An upright shaft inside a parts feeder's hollow spindle. A chain turns its lower end, and its upper end drives the feeding disc. Heights are from the spindle's top face.

- **Bearings:** two 6205 (25 x 52 x 15 mm), from 0 to -15 and from -180 to -195 mm. The upper one locates the shaft; the lower one can float 1 mm each way in the spindle. Between them the spindle's bore is 45 mm.
- **Sprocket:** bore 25 mm with an 8 x 7 mm key, hub from -237 to -271 mm, chain at -241 mm.
- **Clevis:** it stands on the upper bearing's inner ring. Its 25 mm bore is 31 mm deep, with an 8 mm cross pin at +17 mm.
- **Load:** if the disc jams, the drive's limiter slips at 68 N m on this shaft; the chain then pulls 900 N sideways.
- **Speed:** up to 44 rpm, 4,000 hours a year, dry.
- **Number:** 60 a year.

Both bearings, the sprocket and the clevis have 25 mm bores, so I start from 30 mm bright bar of C45 and turn only the ends. The 30 mm left between them gives each bearing a shoulder. The clevis keeps the upper inner ring at its shoulder, and rests on it with the shaft's weight.

The bearing seats are ground to 25.01 mm for a light press fit. Between the lower seat and the sprocket the shaft is eased to 24 mm, so that the lower bearing slides up freely and is pressed only over its own seat.

That neck is also among the most stressed places. In a jam it bends by 900 x 43/1,357 = 29 MPa and twists by 68,000/2,714 = 25 MPa, together 52 MPa. The section through the 8 mm pin hole comes to about the same. C45 takes this without hardening.

A milled seat holds a 28 mm key inside the sprocket's hub. The shaft is 306 mm long and blackened.

The part in build123d (millimetres):

```python
"""Disc shaft, drawn upright with the spindle's top face at z = 1226."""

import math
from build123d import *

BASE_HIGH = 1010
BASE_TOP_T = 20
SPINDLE_LOW = BASE_HIGH + BASE_TOP_T
SPINDLE_TOP = 1226
SMALL = (25, 52, 15)
SMALL_JOURNAL = SMALL[0] + 0.01
FLOAT = 1
SHAFT_D = 25
SHAFT_LOW = 950
SHAFT_TOP = 1256
CLEVIS_PIN_Z = 1243
CLEVIS_PIN = 8
KEY_W = 8
KEY_L = 28
LOWER_CHAIN_Z = 985
X = Vector(1, 0, 0)
Z = Vector(0, 0, 1)
LOW = (Align.CENTER, Align.CENTER, Align.MIN)


def sin(a):
    return math.sin(math.radians(a))


def tan(a):
    return math.tan(math.radians(a))


def on(at, way=Z):
    """A place at a point, with its z along way."""
    return Location(Plane(origin=Vector(at), z_dir=Vector(way)))


def rounded(points):
    """Start, middle and end of the arc at each corner (x, y) or (x, y, radius)."""
    corners = []
    for before, here, after in zip(points[-1:] + points[:-1], points, points[1:] + points[:1]):
        p, r = Vector(*here[:2]), here[2] if len(here) > 2 else 0
        a, b = (Vector(*before[:2]) - p).normalized(), (Vector(*after[:2]) - p).normalized()
        half = a.get_angle(b) / 2
        corners.append((p + a * (r / tan(half)), p + (a + b).normalized() * (r / sin(half) - r), p + b * (r / tan(half))) if r else (p, p, p))
    return corners


def outline(points):
    """A face from corners (x, y) or (x, y, radius)."""
    corners, edges = rounded(points), []
    for (start, middle, end), following in zip(corners, corners[1:] + corners[:1]):
        if start != end:
            edges.append(Edge.make_three_point_arc(start, middle, end))
        if (following[0] - end).length > 1e-6:
            edges.append(Edge.make_line(end, following[0]))
    face = Face(Wire(edges))
    return face if face.normal_at().Z > 0 else -face


def boss(points, d, way, length, mode=Mode.ADD):
    """Adds rounds that start at points and run along way."""
    with Locations(*[on(p, way) for p in points]):
        Cylinder(d / 2, length, align=LOW, mode=mode)


def drill(points, d, way, depth):
    boss(points, d, way, depth, Mode.SUBTRACT)


def lathe(points, place=Location(), mode=Mode.ADD):
    """Revolves corners (r, z) or (r, z, radius) about z."""
    revolve(place * Plane.XZ.location * outline(points), Axis.Z.located(place), mode=mode)


def barrel(d, low, high, edge=1):
    """The corners of a round length with both ends chamfered; of a bore, if edge is negative."""
    return [(d / 2 - edge, low), (d / 2, low + abs(edge)), (d / 2, high - abs(edge)), (d / 2 - edge, high)]


def relief(d, shoulder, way, depth=0.3):
    """The undercut of a seat that runs up (way 1) or down from its shoulder; in a bore, depth is negative."""
    return (d / 2, d / 2 - depth, *sorted((shoulder, shoulder + 2 * way)))


def turned(outside, bore=None, grooves=()):
    """Revolves an outside and a bore, both listed upward, and cuts grooves (radius, floor, from, to)."""
    lathe([*outside, *(bore or [(0, outside[0][1]), (0, outside[-1][1])])[::-1]])
    for r, floor, low, high in grooves:
        lathe([(r, low), (floor, low), (floor, high), (r, high)], mode=Mode.SUBTRACT)


def prism(face, plane, start, end, mode=Mode.ADD):
    """Extrudes a face, drawn on a plane, between two distances from it."""
    extrude(plane.offset(start) * face, end - start, dir=plane.z_dir, mode=mode)


def rectangle(w, h, r=0, at=(0, 0)):
    return outline([(at[0] + x * w / 2, at[1] + y * h / 2, r) for x, y in ((-1, -1), (1, -1), (1, 1), (-1, 1))])


def keyseat(z):
    """Cuts the seat of an 8 x 7 key on the +x side of a 25 shaft (keyed shaft 25)."""
    prism(rectangle(KEY_W, KEY_L, KEY_W / 2, (0, z)), Plane.YZ, SHAFT_D / 2 - 4, SHAFT_D, Mode.SUBTRACT)


SHAFT_SHOULDERS = (SPINDLE_LOW + FLOAT + SMALL[2], SPINDLE_TOP - SMALL[2])
DISC_KEY_Z, SHAFT_BODY = LOWER_CHAIN_Z - 14, 30
SHAFT_WAIST = (SMALL_JOURNAL / 2, SHAFT_D / 2 - 0.5, LOWER_CHAIN_Z + 7, SPINDLE_LOW - 2)  # the lower bearing slides freely from the sprocket's seat to its journal
SHAFT_OUTSIDE = [*barrel(SHAFT_D, SHAFT_LOW, SHAFT_TOP)[:2], (SHAFT_D / 2, SHAFT_WAIST[2] + 2), (SMALL_JOURNAL / 2, SHAFT_WAIST[3] - 2),
                 (SMALL_JOURNAL / 2, SHAFT_SHOULDERS[0]), *barrel(SHAFT_BODY, *SHAFT_SHOULDERS, 0.5),
                 (SMALL_JOURNAL / 2, SHAFT_SHOULDERS[1]), *barrel(SMALL_JOURNAL, SHAFT_LOW, SHAFT_TOP)[2:]]
SHAFT_RELIEFS = [relief(SMALL_JOURNAL, SHAFT_SHOULDERS[0], -1), relief(SMALL_JOURNAL, SHAFT_SHOULDERS[1], 1)]

with BuildPart() as shaft:
    turned(SHAFT_OUTSIDE, grooves=[*SHAFT_RELIEFS, SHAFT_WAIST])
    keyseat(DISC_KEY_Z)
    drill([(-SHAFT_D / 2, 0, CLEVIS_PIN_Z)], CLEVIS_PIN, X, SHAFT_D)

result = shaft.part
```
